This part holds a 4.3 inch display up against the sloping front of a pH meter, from inside. Datum: centre of the display's rear face, with y toward the meter's rear along the display and z square to it, toward the viewer.
- The display measures 105.5 x 67 mm, weighs 60 g and slopes at 12.7°. It must keep a foam gasket in front of it squeezed from 1.5 to 1 mm.
- Four bosses for 2.2 mm screws hang plumb from the housing, with level ends. They are at x = ±49 mm: the front pair at y = -40.3, z = 1.2, the rear pair at y = 40.5, z = -1.2.
- A connector, 17 x 5.7 mm, stands 6 mm out of the display's back at (-30, 0). Its plug has to go on afterwards.
- Screws are driven straight up from below.
- Make 3,000 a year for a dry interior.

The display slopes but its screws are plumb, and the frame has to reconcile the two. I cut it by laser from 1 mm galvanised steel and bend a leg at the front and one at the rear, each by 12.7°. Both legs then lie level against the bosses. On a flat frame the screw heads would bear on one edge only.

The sloping part is 106 x 70 mm, slightly larger than the display. Its opening of 91.5 x 53 mm lets the connector through and leaves a 7 mm band under the display's edge on all sides, so the gasket is pressed all the way round.

The legs are 9 mm long. Their 2.6 mm holes give the 2.2 mm screws 0.2 mm of play a side, which takes up the tolerance of the bends. The zinc is protection enough inside a dry housing, and no coating is needed after cutting.

The part in build123d (millimetres):

```python
"""Display frame. The origin is halfway through the sheet, 0.5 behind the centre of the display's rear face; the axes are the brief's."""

from math import cos, radians, sin
from build123d import *

SLOPE = 12.7
DISPLAY = (105.5, 67)
FRAME, FRAME_T, FRAME_LEG, FRAME_SCREW = (106, 70), 1, 9, (49, 5.5)  # two legs are bent level, for plumb screws


def polar(length, angle):
    return length * cos(radians(angle)), length * sin(radians(angle))


def plus(*points):
    return tuple(map(sum, zip(*points)))


def on_frame_leg(side, length):
    """As y and z, so far out along the display frame's front (-1) or rear leg (1)."""
    return plus((side * FRAME[1] / 2, 0), polar(side * length, -SLOPE))


FRAME_HOLES = [Location((x * FRAME_SCREW[0], *on_frame_leg(y, FRAME_SCREW[1])), (-SLOPE, 0, 0)) for x in (-1, 1) for y in (-1, 1)]


def flat(size, thickness, radius, holes=(), middle=(0, 0)):
    """A plate with round holes (x, y, d)."""
    with BuildPart() as plate:
        with BuildSketch():
            with Locations(middle):
                RectangleRounded(*size, radius)
            for x, y, d in holes:
                with Locations((x, y)):
                    Circle(d / 2, mode=Mode.SUBTRACT)
        extrude(amount=thickness)
    return plate.part


FRAME_OPENING = plus(DISPLAY, (-14, -14))
FRAME_HOLE = 2.6

with BuildPart() as frame:
    with BuildSketch(Plane.YZ):
        with BuildLine():
            FilletPolyline(on_frame_leg(-1, FRAME_LEG), on_frame_leg(-1, 0), on_frame_leg(1, 0), on_frame_leg(1, FRAME_LEG), radius=1.5 * FRAME_T)
        trace(line_width=FRAME_T)
    extrude(amount=FRAME[0] / 2, both=True)
    fillet([e for e in frame.edges().filter_by(GeomType.LINE) if abs(e.center().Y) > FRAME[1] / 2 + FRAME_LEG - 1 and e.length < 2], 2)
    add(Pos(0, 0, -1) * flat(FRAME_OPENING, 2, 1.5), mode=Mode.SUBTRACT)
    with Locations(*FRAME_HOLES):
        Cylinder(FRAME_HOLE / 2, 2, mode=Mode.SUBTRACT)

result = frame.part
```
